A rail column comes to site in two lengths. Please design the flange at the foot of the upper one.

Above it stands a square tube, 440 mm outside with 16 mm walls and 36 mm corner radii, on the same axis. Below it lies the lower length's flange: 610 mm square, 20 mm thick, with a 300 mm opening in the middle and eight M20 threads. These sit at the corners and mid-sides of a 524 mm square.

In service the joint carries 40 kNm of bending. The upper tube must come down centred on the lower one without separate pins. The only vent for both tubes is at the column's top, so air must pass through the joint. It stands in a wet hall. Yearly need: 160.

The bending tries to lift one row of three screws: 40 kNm / (0.524 m × 3) = 25 kN each. A corner screw stands 74 mm from the tube's rounded corner. Over a 150 mm strip of 20 mm plate, the stress at the weld is 25 000 × 74 / (150 × 20² / 6) = 185 MPa, which S355 takes.

The plate is laser cut to the lower flange's 610 mm square, with the same 300 mm opening, so that both tubes breathe through it. The eight holes are drilled after welding, which keeps the weld's pull out of the pattern. They are countersunk for M20 heads: the cones draw the upper length central as the screws tighten, so no dowels are needed. The 45 mm cones leave about 20 mm to the tube for the weld; the heads, 40 mm wide at most, lie about 2 mm below the plate's face.

CAD program (CadQuery, mm):

```python
"""Upper splice flange."""

import cadquery as cq


def grid(xs, ys):
    return [(x, y) for x in xs for y in ys]


CLEAR = {20: 22}  # ISO 273, medium

SPLICE = 610
SPLICE_WALL = 20
SPLICE_M = 20
SPLICE_SPOTS = [p for p in grid((-262, 0, 262), (-262, 0, 262)) if any(p)]
SPLICE_VENT = 300

result = (
    cq.Workplane("XY")
    .rect(SPLICE, SPLICE)
    .circle(SPLICE_VENT / 2)
    .extrude(SPLICE_WALL)
    .faces(">Z")
    .workplane(origin=(0, 0, SPLICE_WALL))
    .pushPoints(SPLICE_SPOTS)
    .cskHole(CLEAR[SPLICE_M], 2.24 * SPLICE_M, 90)
)
```
